Two tapered roller bearings carry a robot's wheel spindle, and this part sets how tightly they run. It sits on the 30.02 mm spindle, behind the rear bearing's inner ring, whose back is 37 across. A steel disc is then screwed flat on the spindle's end. Three 5 mm holes in the disc, centred 15.75 from the axis, open against this part. The gap left between ring and disc is about 1 mm and differs with each pair of bearings; filled, it must squeeze the bearings by 0.02 mm. If the part took the screws' whole pull, it would carry 27 kN. It runs in grease, and 2,000 are needed a year.

Bearings and spindle vary by more than the 0.02 that matters, so no fixed thickness would do. I make a plain ring and grind it to the gap measured on each unit, plus 0.02.

It is turned from free-cutting steel, which is strong enough: even 27 kN on the smaller face, about 300 mm² less 36 over the disc's holes, is only 102 MPa. The bore is 30.1, so the ring slides on freely and lies flat. The outside is 37, like the back of the bearing's ring, so the whole of that back is supported. One face has 0.3 chamfers at bore and rim. The other is left without them, as it is the face that is ground; its edges are tumbled afterwards. Nominal thickness is 1 once ground, but the blank is turned to 1.4, and so it is drawn. A blank of 1 would be 0.02 too thin even for a gap of 1, which needs 1.02, and grinding only takes metal off. At 1.4 there is 0.38 left for wider gaps and for cleaning up the face.

CAD program (OpenSCAD, mm):

```openscad
// Bearing spacer.

$fn = 96;

SPINDLE_D = 30;
CONE_BACK_D = 37;
PRELOAD_T = 1;  // the spacer behind the rear bearing, ground to suit for 0.02 of preload
GRIND_STOCK = 0.4;  // more on the blank's plain face, which is the one ground
CHAMFER = 0.3;

module bearing_spacer() {
    bore_r = (SPINDLE_D + 0.1) / 2;
    outer_r = CONE_BACK_D / 2;
    blank_t = PRELOAD_T + GRIND_STOCK;

    rotate_extrude()
        polygon([
            [bore_r + CHAMFER, 0],
            [outer_r - CHAMFER, 0],
            [outer_r, CHAMFER],
            [outer_r, blank_t],
            [bore_r, blank_t],
            [bore_r, CHAMFER]
        ]);
}

bearing_spacer();
```
